Under the elbow of a robot arm, a window gives access to a small motor's plugs and to the three screws that set its belt. The window needs a lid.

- Window in a cast wall 4.5 mm thick: a cross, 44 mm along the arm by 36 mm, and 31 mm by 49 mm across it.
- M3 threads in the wall, 42 mm apart along the arm and 47 mm across it, centred on the window.
- The underside is flat there, with 60 mm of room along the arm between a joint face and the round elbow.
- The lid's face has to lie flush with the underside, since the upper arm passes close by. A recess may be milled for it.
- It carries no load and keeps fingers and dust out.
- It comes off whenever the belt is tightened, and it is painted in the cream of the arm's covers.
- Quantity: 300 a year.

Everything about this lid is flat, so it is laser cut from sheet and needs no tool of its own. Aluminium 5052-H32 takes the paint.

The thickness comes from the wall that it is let into. At 1.5 mm the recess leaves 3 mm of the 4.5 mm casting, and the sheet is still stiff over so small a window.

The outline is 52 by 56 mm with 5 mm corners. That covers the window by 4 mm at its ends and 3.5 mm at its sides, and stays inside the 60 mm of room. The corner radius lets an ordinary end mill cut the matching recess.

Four plain 3.4 mm holes lie over the M3 threads, in the corners that the cross-shaped window leaves solid. The pattern is symmetrical, so the lid can't be put on the wrong way round.

The model, in CadQuery:

```python
"""Motor hatch."""

import cadquery as cq


def corners(a, b, centre=(0, 0)):
    return [(centre[0] + i * a, centre[1] + j * b) for i, j in ((1, 1), (-1, 1), (-1, -1), (1, -1))]


CLEAR = {2: 2.4, 2.5: 2.9, 3: 3.4, 4: 4.5, 5: 5.5, 6: 6.6, 8: 9, 10: 11}


def plate_blank(size, r, holes):
    return (
        cq.Workplane("XY")
        .box(*size, COVER_PLATE_T, centered=(True, True, False))
        .edges("|Z")
        .fillet(r)
        .faces(">Z")
        .workplane(origin=(0, 0, 0))
        .pushPoints(holes)
        .hole(CLEAR[3])
    )


COVER_PLATE_T = 1.5

result = plate_blank((52, 56), 5, corners(21, 23.5))
```
